Pressure tube for the double-acting cylinder that shuts a grapple; 100 a year. Datum: the end that meets the cap, z along the axis.

The cap has a 79.8 mm spigot, 8 mm long, and is joined for good. The piston runs in an 80 mm bore over a stroke of 114.5 mm. At the other end an iron gland screws in with M84 × 2. Its inner end is at z = 167 and its flange stops on the tube's end at z = 198. Its O-ring lies between z = 172 and 178 and must enter undamaged.

Oil enters at z = 22 and z = 167 on one side, through blocks fixed to the tube, at 30 l/min. The gland's first 3 mm are only 66 mm across, which leaves the second port open. Working pressure is 250 bar; a relief valve opens at 300. Moving links pass on both sides, their inner faces 97 mm apart.

The links leave room for 93 mm outside diameter with 2 mm a side. At 300 bar the plain wall then sees 30 × (46.5² + 40²)/(46.5² − 40²) = 200 MPa. S355 tube takes that and welds well to cap and blocks. The 7 mm port holes raise the stress locally, so the first barrels should get a pressure-cycling test.

At the cap end the outside has a 5.5 mm bevel, leaving a 1 mm land, so the girth weld reaches nearly through the wall. At the gland end the M84 thread is 15 mm long and lies beyond the O-ring, so oil never stands on its thinner wall. Between thread and bore a 3 mm taper squeezes the O-ring in gently. The piston's seal goes in the same way, but then crosses the port at z = 167, whose inner edge could cut it if left sharp. That edge is therefore rounded by 0.5 mm, before the bore is honed. The round ends at z = 167 + 3.5 + 0.5 = 171, 1 mm short of the gland's O-ring.

Welding draws the tube out of round. The gland end is therefore bored and threaded, the cap-side port drilled through its block, and the bore honed only when the blocks and cap are on.

CAD program (CadQuery, mm):

```python
"""Barrel."""

import cadquery as cq

BORE = 80
BARREL_D = 93
CYL_EYE_FOOT = 44
CAP_T = 7
CAP_BEVEL = 5.5
BARREL_Z, BARREL_L = CYL_EYE_FOOT + CAP_T, 198
GLAND_THREAD = (84, 2, 82)
GLAND_THREAD_L = 15
GLAND_L = 31
PAD_Z = BARREL_Z + CAP_BEVEL + 7.5
CYL_PORT_D = 7
CYL_PORTS_Z = (PAD_Z + 9, BARREL_Z + BARREL_L - GLAND_L)
PORT_ROUND = 0.5  # on the inner edge of the gland-side port, which the piston's seal crosses on its way in

r, thread, start = BARREL_D / 2, GLAND_THREAD[0] / 2, BARREL_L - GLAND_THREAD_L
# Revolved from -x, so that the seam of the bore's face lies clear of the ports
barrel = (
    cq.Workplane("XZ")
    .polyline([(-BORE / 2, 0), (-(r - CAP_BEVEL), 0), (-r, CAP_BEVEL), (-r, BARREL_L), (-thread, BARREL_L), (-thread, start),
               (-GLAND_THREAD[2] / 2, start), (-BORE / 2, start - 3)])
    .close()
    .revolve(360, (0, 0, 0), (0, 1, 0))
)
ports = (
    cq.Workplane("YZ")
    .pushPoints([(0, z - BARREL_Z) for z in CYL_PORTS_Z])
    .circle(CYL_PORT_D / 2)
    .extrude(BARREL_D)
)
gland_port = CYL_PORTS_Z[1] - BARREL_Z

result = (
    barrel.cut(ports)
    .edges(cq.selectors.NearestToPointSelector((BORE / 2, 0, gland_port)))
    .fillet(PORT_ROUND)
)
```
